Case for a crank that turns a valve shaft. Origin on the shaft axis at mid-crank: x to the cylinder, y up, z to the valve.

- Valve side: ISO 5211 F12 face at z = 88.
- Crank hub: 50 mm journals. One 50 × 55 × 30 bush sits here from z = 44; the other is in a cover meeting this part at z = -73, with four M8 at (-48, -48), (86, -48), (86, 86), (-48, 48) and two 8 mm dowels at (-20, -54) and (86, 55).
- Crank: 62 mm, from 15° above x down through 90°. It reaches 76 mm from the axis; links and pins reach z = ±26.
- Its pin, 16 mm in diameter and 52 mm long, goes in from the valve side at the upper position, with one circlip on, 22.6 mm across.
- Cylinder: axis x = 63, seat y = 134, spigot 71.9, four M10 on a 68 square.
- M12 stop screw in the floor below the cylinder: up to 17.1 kN each stroke.
- Outdoors; 400 a year.

A closed, stiff box with bosses on four sides suits a sand casting. Cast iron damps and machines well, and paint protects it. Walls are 10 mm with 1° of draft.

The floor is different. The stop screw pushes up to 17.1 kN into it at every stroke, and iron is weak in repeated bending. At 16 mm its bending stress is (10/16)² = 39% of that in a 10 mm floor. A 32 mm boss gives the screw 31 mm of thread.

The cylinder stands on a 20 mm deck with a 72 mm bore. The bush sits in a 72 mm boss, with an O-ring groove outside it against rain.

A pear-shaped opening on the cover side lets the crank in, ringed by a seal groove. On the valve side an Rp 3/4 hole, in line with the crank pin's upper position, lets the pin in and is then plugged. A threaded hole in the floor takes a breather that also drains.

The part in FreeCAD (millimetres):

```python
"""Housing."""

import FreeCAD as App
import Part
from FreeCAD import Vector
from math import asin, copysign, cos, degrees, radians, sin, sqrt, tan

PLAY = 0.05  # off the shaft of a running or slip fit
STOCK, DRAFT = 3, 1  # on the machined faces and the walls of castings
PITCH = {5: 0.8, 6: 1, 8: 1.25, 10: 1.5, 12: 1.75, 16: 2}
PORT_D = 13.157
ACCESS_D = 26.441  # ISO 7-1 Rp 3/4
GROOVE_W = 4.7
BOLTS = 4
F12_CIRCLE, F12_SPIGOT, F12_SPIGOT_H = 125, 85, 3  # ISO 5211 F12
CASE_HALF, CASE_FACE, CASE_EDGE = 69, 88, 10
CASE_NOSE, CASE_NOSE_H, CASE_BACK, CASE_TOP, CASE_BOTTOM = -81, 57, 111, 134, -140
CASE_SHAPE = [(CASE_NOSE, -CASE_NOSE_H, 12), (20, CASE_BOTTOM, 12), (CASE_BACK, CASE_BOTTOM, 16), (CASE_BACK, CASE_TOP - 2, 16),
              (8, CASE_TOP - 2, 16), (CASE_NOSE, CASE_NOSE_H, 24)]
CASE_WALL, CORE_CORNER, CORE_EDGE = 10, 8, 4  # wall and inside radii
FLOOR_T = 16  # the floor takes the piston's whole thrust at the open stop
CASE_PAD, PAD_CORNER, RIB_W, RIB_H, LUG_W, LUG_X = 126, 12, 6, 2.5, 16, -19
ROD_X = 63  # the cylinder's axis, off the shaft's
DECK_T, DECK_W, DECK_L, DECK_BORE, DECK_SCREWS, DECK_TAP = 20, 108, 92, 72, 68, 32
COVER_SEAT, COVER_REACH, OPENING_R, OPENING_EYE_R = 73, 100, 42, 24
COVER_GROOVE = (6, 4, 2.3)
COVER_SHAPE = [(-CASE_PAD / 2, -CASE_PAD / 2, PAD_CORNER), (COVER_REACH, -CASE_PAD / 2, PAD_CORNER), (COVER_REACH, COVER_REACH, PAD_CORNER),
               (36, COVER_REACH, PAD_CORNER), (-8, CASE_PAD / 2, PAD_CORNER), (-CASE_PAD / 2, CASE_PAD / 2, PAD_CORNER)]
COVER_SCREWS, COVER_DOWELS = [(-48, -48), (86, -48), (86, 86), (-48, 48)], [(-20, -54), (86, 55)]
COVER_TAP = 18
DOWEL_TIGHT = 7.98
HUB_BUSH, BEARING_BOSS_D, BOSS_FACE = (50, 55, 30), 72, 44
HUB_LIP_D, HUB_SEAL_D, HUB_SEAL_Z = 50.4, 56, 79  # an O-ring outside each bush keeps the weather out
ACCESS_BOSS_R = 22
BREATHER = (80, CASE_BOTTOM, -35)  # vents and drains the case
STOP_BOSS_D, STOP_BOSS_OUT, STOP_BOSS_IN, STOP_TAP = 32, -143, -112, 36
CRANK = 62
CRANK_SHUT = 15
EYE_SHUT = (CRANK * cos(radians(CRANK_SHUT)), CRANK * sin(radians(CRANK_SHUT)))

ORIGIN, Y, Z = Vector(0, 0, 0), Vector(0, 1, 0), Vector(0, 0, 1)


def outline(points, inset=0, z=0):
    """Lines and arcs through counterclockwise corner points; a third number rounds that corner."""
    corners = []
    for i, (x, y, radius) in enumerate(points):
        corner = Vector(x, y, z)
        before = Vector(*points[i - 1][:2], z)
        after = Vector(*points[(i + 1) % len(points)][:2], z)
        u, v = (corner - before).normalize(), (after - corner).normalize()
        nu, nv = Z.cross(u), Z.cross(v)
        inward = (nu + nv) * (1 / (1 + u.dot(v)))
        if radius:
            r = copysign(radius, u.cross(v).z)  # negative in a hollow corner
            centre = corner + inward * r
            r -= inset
            corners.append((centre - nu * r, centre - (nu + nv).normalize() * r, centre - nv * r))
        else:
            sharp = corner + inward * inset
            corners.append((sharp, sharp, sharp))
    curves = []
    for i, (start, middle, end) in enumerate(corners):
        curves.append(Part.LineSegment(corners[i - 1][2], start))
        if points[i][2]:
            curves.append(Part.ArcOfCircle(start, middle, end))
    return curves


def drafted(points, foot, height, draft=DRAFT, inset=0):
    """A prism from z = foot, its walls leaning in; a negative height goes down."""
    first = outline(points, inset, foot)
    last = outline(points, inset + abs(height) * tan(radians(draft)), foot + height)
    faces = [Part.Face(Part.Wire([c.toShape() for c in curves])) for curves in (first, last)]
    for a, b in zip(first, last):
        if isinstance(a, Part.LineSegment):
            wall = Part.makePolygon([a.StartPoint, a.EndPoint, b.EndPoint, b.StartPoint, a.StartPoint])
            faces.append(Part.Face(wall))
        else:
            side = Part.LineSegment(a.StartPoint, b.StartPoint).toShape()
            faces.append(side.revolve(a.Center, a.Axis, degrees(a.LastParameter - a.FirstParameter)))
    shell = Part.Shell(faces)
    if shell.Volume < 0:  # the faces look inwards
        faces = shell.Faces
        for face in faces:
            face.reverse()
        shell = Part.Shell(faces)
    return Part.Solid(shell)


def rectangle(x, y, length, width, radius=0):
    """The corner points of a rectangle about (x, y)."""
    a, b = length / 2, width / 2
    return [(x - a, y - b, radius), (x + a, y - b, radius), (x + a, y + b, radius), (x - a, y + b, radius)]


def fillet_end(solid, z, radius):
    """Round the edges of the end face at height z."""
    return solid.makeFillet(radius, [e for e in solid.Edges if e.BoundBox.ZMin > z - 0.5])


def turned(profile):
    """A solid about z from (radius, z) points."""
    points = [Vector(r, 0, z) for r, z in profile]
    return Part.Face(Part.makePolygon(points + points[:1])).revolve(ORIGIN, Z, 360)


def ring(bore, outside, height, foot=0):
    base = Vector(0, 0, foot)
    return Part.makeCylinder(outside / 2, height, base).cut(Part.makeCylinder(bore / 2, height, base))


def tap_drill(d):
    return round((d - PITCH[d]) * 10 - 0.01) / 10


def tapped(d, depth):
    """A tapped hole from z = 0 down, drilled two pitches deeper."""
    core, floor = tap_drill(d) / 2, -depth - 2 * PITCH[d]
    return turned([(0, 0), (d / 2, 0), (d / 2, -depth), (core, -depth), (core, floor), (0, floor - 0.6 * core)])


def teardrop(r0, r1, distance, angle=0, z=0):
    """Two circles joined by tangents: the first at the origin."""
    lean = asin((r0 - r1) / distance)
    x0, y0 = r0 * sin(lean), r0 * cos(lean)
    x1, y1 = distance + r1 * sin(lean), r1 * cos(lean)
    a, b = Vector(x0, -y0, z), Vector(x1, -y1, z)
    c, d = Vector(x1, y1, z), Vector(x0, y0, z)
    curves = [
        Part.LineSegment(a, b),
        Part.Arc(b, Vector(distance + r1, 0, z), c),
        Part.LineSegment(c, d),
        Part.Arc(d, Vector(-r0, 0, z), a),
    ]
    face = Part.Face(Part.Wire([curve.toShape() for curve in curves]))
    face.rotate(ORIGIN, Z, angle)
    return face


BUSH_R, BUSH_END = HUB_BUSH[1] / 2, BOSS_FACE + HUB_BUSH[2] + 0.5
HUB_BORE = [(BUSH_R + 0.6, BOSS_FACE), (BUSH_R, BOSS_FACE + 1), (BUSH_R, BUSH_END), (HUB_LIP_D / 2, BUSH_END), (HUB_LIP_D / 2, CASE_FACE + F12_SPIGOT_H)]


def hub_bore():
    """The seat of a hub bush, and the lip and groove of the O-ring outside it."""
    bore = turned([(0, BOSS_FACE), *HUB_BORE, (0, HUB_BORE[-1][1])])
    return bore.fuse(ring(HUB_BUSH[0], HUB_SEAL_D, GROOVE_W, HUB_SEAL_Z))


def opening(wider=0, z=0):
    return teardrop(OPENING_R + wider, OPENING_EYE_R + wider, CRANK, CRANK_SHUT, z)


def housing_blank():
    """The outside as cast, with stock on the pad, the cover's seat, the deck and the stop boss."""
    case = fillet_end(drafted(CASE_SHAPE, 0, CASE_HALF), CASE_HALF, CASE_EDGE)
    # bead on the parting
    bead = drafted(CASE_SHAPE, 0, RIB_W / 2, draft=10, inset=-RIB_H)
    nose = rectangle(CASE_NOSE - 10, 0, -2 * CASE_NOSE + 20, 4 * CASE_TOP)
    bead = bead.common(drafted(nose, 0, RIB_W / 2, draft=10))
    lug = drafted(
        rectangle(LUG_X + ROD_X / 2, CASE_TOP + STOCK - (DECK_T + 10) / 2, ROD_X, DECK_T + 10), 0, LUG_W / 2
    )
    deck = drafted(rectangle(ROD_X, CASE_TOP + STOCK - DECK_T / 2, DECK_L, DECK_T), 0, DECK_W / 2)
    half = case.multiFuse([bead, lug, deck]).removeSplitter()

    pad_foot = CASE_HALF - CASE_EDGE
    pad_h = CASE_FACE - CASE_HALF + CASE_EDGE + F12_SPIGOT_H + 2
    pad = drafted(rectangle(0, 0, CASE_PAD, CASE_PAD, PAD_CORNER), pad_foot, pad_h)
    access = Part.makeCone(
        ACCESS_BOSS_R, ACCESS_BOSS_R - pad_h * tan(radians(DRAFT)), pad_h, Vector(*EYE_SHUT, pad_foot)
    )
    cover = drafted(COVER_SHAPE, CASE_EDGE - CASE_HALF, CASE_HALF - CASE_EDGE - COVER_SEAT - STOCK)
    stop = Part.makeCylinder(STOP_BOSS_D / 2, CASE_WALL, Vector(ROD_X, STOP_BOSS_OUT - STOCK, 0), Y)
    blank = half.fuse(half.mirror(ORIGIN, Z)).removeSplitter()
    for part in (pad, access, cover, stop):
        blank = blank.fuse(part).removeSplitter()
    return blank


def housing_room():
    """The cored inside, with the opening for the lever."""
    inner = CASE_HALF - CASE_WALL
    floor, ceiling = CASE_BOTTOM + FLOOR_T, CASE_TOP - DECK_T

    def slope_x(a, b, y):
        return a[0] + (b[0] - a[0]) * (y - a[1]) / (b[1] - a[1])

    # the corners lie a wall's thickness outside the room
    low, high, radius = floor - CASE_WALL, ceiling + CASE_WALL, CORE_CORNER + CASE_WALL
    section = [
        (CASE_NOSE, -CASE_NOSE_H, radius),
        (slope_x(CASE_SHAPE[0], CASE_SHAPE[1], low), low, radius),
        (CASE_BACK, low, radius),
        (CASE_BACK, high, radius),
        (slope_x(CASE_SHAPE[5], CASE_SHAPE[4], high), high, radius),
        (CASE_NOSE, CASE_NOSE_H, radius),
    ]
    half = fillet_end(drafted(section, 0, inner, inset=CASE_WALL), inner, CORE_EDGE)
    room = half.fuse(half.mirror(ORIGIN, Z)).removeSplitter()

    boss = BEARING_BOSS_D / 2
    start, end = Vector(boss, 0, inner - CORE_EDGE), Vector(boss + CORE_EDGE, 0, inner)
    middle = Vector(boss + CORE_EDGE * (1 - sqrt(0.5)), 0, inner - CORE_EDGE * (1 - sqrt(0.5)))
    profile = [
        Part.makePolygon([Vector(0, 0, BOSS_FACE), Vector(boss, 0, BOSS_FACE), start]),
        Part.Arc(start, middle, end).toShape(),
        Part.makePolygon([
            end,
            Vector(boss + 5, 0, inner),
            Vector(boss + 5, 0, CASE_HALF),
            Vector(0, 0, CASE_HALF),
            Vector(0, 0, BOSS_FACE),
        ]),
    ]
    edges = [edge for piece in profile for edge in piece.Edges]
    bearing = Part.Face(Part.Wire(edges)).revolve(ORIGIN, Z, 360)
    stop = Part.makeCylinder(STOP_BOSS_D / 2, STOP_BOSS_IN - STOP_BOSS_OUT, Vector(ROD_X, STOP_BOSS_OUT, 0), Y)
    return room.cut(bearing).cut(stop).fuse(opening().extrude(Vector(0, 0, -CASE_FACE - 20))).removeSplitter()


# the machined faces: deck, stop boss, cover's seat and spigot
machined = Part.makeBox(
    4 * CASE_BACK,
    CASE_TOP - STOP_BOSS_OUT,
    COVER_SEAT + CASE_FACE + F12_SPIGOT_H,
    Vector(-2 * CASE_BACK, STOP_BOSS_OUT, -COVER_SEAT),
)
housing = housing_blank().cut(housing_room()).common(machined)
housing = housing.cut(ring(F12_SPIGOT - 2 * PLAY, 2 * CASE_PAD, 10, CASE_FACE))
housing = housing.cut(hub_bore())

# the bolt holes straddle the centre lines
for i in range(BOLTS):
    angle = radians((180 + 360 * i) / BOLTS)
    centre = Vector(F12_CIRCLE / 2 * cos(angle), F12_CIRCLE / 2 * sin(angle), BOSS_FACE)
    housing = housing.cut(Part.makeCylinder(12 / 2, CASE_FACE - BOSS_FACE, centre))
housing = housing.cut(Part.makeCylinder(ACCESS_D / 2, CASE_FACE - BOSS_FACE, Vector(*EYE_SHUT, BOSS_FACE)))

middle, width, depth = COVER_GROOVE
groove = opening(middle + width / 2, -COVER_SEAT).extrude(Vector(0, 0, depth))
groove = groove.cut(opening(middle - width / 2, -COVER_SEAT).extrude(Vector(0, 0, depth)))
housing = housing.cut(groove)
for points, diameter in ((COVER_SCREWS, 8), (COVER_DOWELS, DOWEL_TIGHT)):
    for x, y in points:
        housing = housing.cut(Part.makeCylinder(diameter / 2, COVER_TAP, Vector(x, y, -COVER_SEAT)))

housing = housing.cut(Part.makeCylinder(DECK_BORE / 2, DECK_TAP, Vector(ROD_X, CASE_TOP, 0), -Y))
deck_screw = tapped(10, DECK_TAP)
deck_screw.rotate(ORIGIN, Vector(1, 0, 0), -90)
for x in (-DECK_SCREWS / 2, DECK_SCREWS / 2):
    for z in (-DECK_SCREWS / 2, DECK_SCREWS / 2):
        housing = housing.cut(deck_screw.translated(Vector(ROD_X + x, CASE_TOP, z)))

housing = housing.cut(Part.makeCylinder(12 / 2, STOP_TAP, Vector(ROD_X, STOP_BOSS_OUT, 0), Y))
housing = housing.cut(Part.makeCylinder(PORT_D / 2, FLOOR_T + 2, Vector(*BREATHER), Y))

result = housing.removeSplitter()
Part.show(result)
```
